Four of these hold a quadcopter's lid 30 mm above its deck, so we need 1,600 a year. An M3 screw enters each end on the axis: 7 mm deep from the deck, 6 mm from the lid.

Rubber parts are pushed on by hand and must grip. On the front posts a camera mount with a 5.92 mm bore covers the whole length. On the rear ones an eye with a 5.8 mm bore grips the top 5 mm. Both are made for a 6 mm post.

In a crash the stainless screws should give first, at about 2.2 kN. The posts stand in the open air, in sight. Fitters shouldn't have to look which end is up.

A round part with a thread at each end is a lathe job: 7075-T6 bar, turned, parted off at 30 mm, tapped and anodised.

Both ends are alike, so it fits either way up. Each is 6 mm in diameter for 6 mm, which gives the 5 mm eye its full seat. A 0.4 mm chamfer leads the rubber on. Between the ends the post tapers to a 5 mm waist, which saves a little mass.

The threads are 8.5 mm deep, so the 7 mm screw never bottoms. Their last millimetre lies under the waist, the weakest section: π/4 × (5² − 3²) = 12.6 mm². At 500 MPa that yields at about 6.3 kN, well after the screw.

The model, in FreeCAD:

```python
"""Post."""

import FreeCAD as App
import Part
from FreeCAD import Vector

POST_L = 30
POST_D, POST_WAIST, POST_END, POST_TAP = 6, 5, 6, 8.5


def turned(points):
    """A half section (radius, height) in the XZ plane, to revolve about z."""
    spots = [Vector(x, 0, z) for x, z in points]
    return Part.Face(Part.makePolygon(spots + spots[:1]))


POST_TAP_DRILL, POST_DRILLED, POST_RAMP, POST_CHAMFER = 2.5, 10.5, 1.5, 0.4

r, waist, c = POST_D / 2, POST_WAIST / 2, POST_CHAMFER
end = [(0, POST_DRILLED + 0.75), (POST_TAP_DRILL / 2, POST_DRILLED), (POST_TAP_DRILL / 2, POST_TAP), (1.5, POST_TAP), (1.5, 0),
       (r - c, 0), (r, c), (r, POST_END), (waist, POST_END + POST_RAMP)]
post = turned(end + [(x, POST_L - z) for x, z in end[::-1]]).revolve(Vector(0, 0, 0), Vector(0, 0, 1), 360)

result = post
Part.show(result)
```
